This pipe takes rinse water from the spill tray of a slide stainer to a waste hose behind the cabinet.
- Datum: the point where its level axis meets the axis of the tray's outlet, 11.5 mm above the bench. The pipe runs straight back from there.
- The outlet is a vertical stub of 304 stainless tube, 16 mm outside and 14 mm inside, cut at 45° through the datum. The joint must be watertight.
- The tray's underside is 12 mm above the datum and the base sheet's underside 10.5 mm.
- A clip for 16 mm pipe holds it 139 mm back.
- The cabinet's rear face is 181 mm back. Behind it a hose of 16 mm bore and its clamp need at least 25 mm of pipe.
- Flow is 1.5 L/min of water with traces of ethanol, xylene and stain.
- Hands and hose meet the free end.
- Yearly need: 200.

Only 12 mm lies between the tray and the pipe's axis, too little for an ordinary bend in 16 mm tube. The corner is therefore a mitre: this pipe is cut at 45° to match the stub, and the two are welded.

Tube of 16 x 1 mm fits the hose bore and the clip directly, and it matches the stub's wall for a tight weld. It leaves 2.5 mm to the base above and 3.5 mm to the bench below. Through the 14 mm bore, 25 cm³/s over 1.54 cm² is only 16 cm/s, so the rinse water passes easily.

The length is 209 mm on the axis, which puts 28 mm behind the cabinet for hose and clamp. Stainless 304 suits the traces of solvent and welds to the 304 stub. The tube is sawn to length, and the free end gets a 0.3 mm chamfer inside and out so that it cuts neither hose nor fingers.

The part in OpenSCAD (millimetres):

```openscad
// Drain pipe, drawn upright: the origin is the datum, z points back along the pipe and x points up.

$fn = 96;

edge_break = 0.3;  // on cut edges that a hand or hose meets
drain_y = 236;
drain_end = 445;
drain_d = 16;
drain_wall = 1;
eps = 0.01;

// A tube along z with both edges of its top end chamfered.
module tube(z0, z1) {
    ro = drain_d / 2;
    ri = ro - drain_wall;
    rotate_extrude()
        polygon([
            [ri, z0],
            [ro, z0],
            [ro, z1 - edge_break],
            [ro - edge_break, z1],
            [ri + edge_break, z1],
            [ri, z1 - edge_break]
        ]);
}

// The tube's lower end is cut at 45 degrees through the origin.
module mitred_tube(length) {
    low = -drain_d - eps;
    difference() {
        tube(-drain_d, length);
        rotate([90, 0, 0])
            linear_extrude(2 * drain_d, center = true)
                polygon([[low, low], [drain_d, low], [drain_d, drain_d]]);
    }
}

mitred_tube(drain_end - drain_y);
```
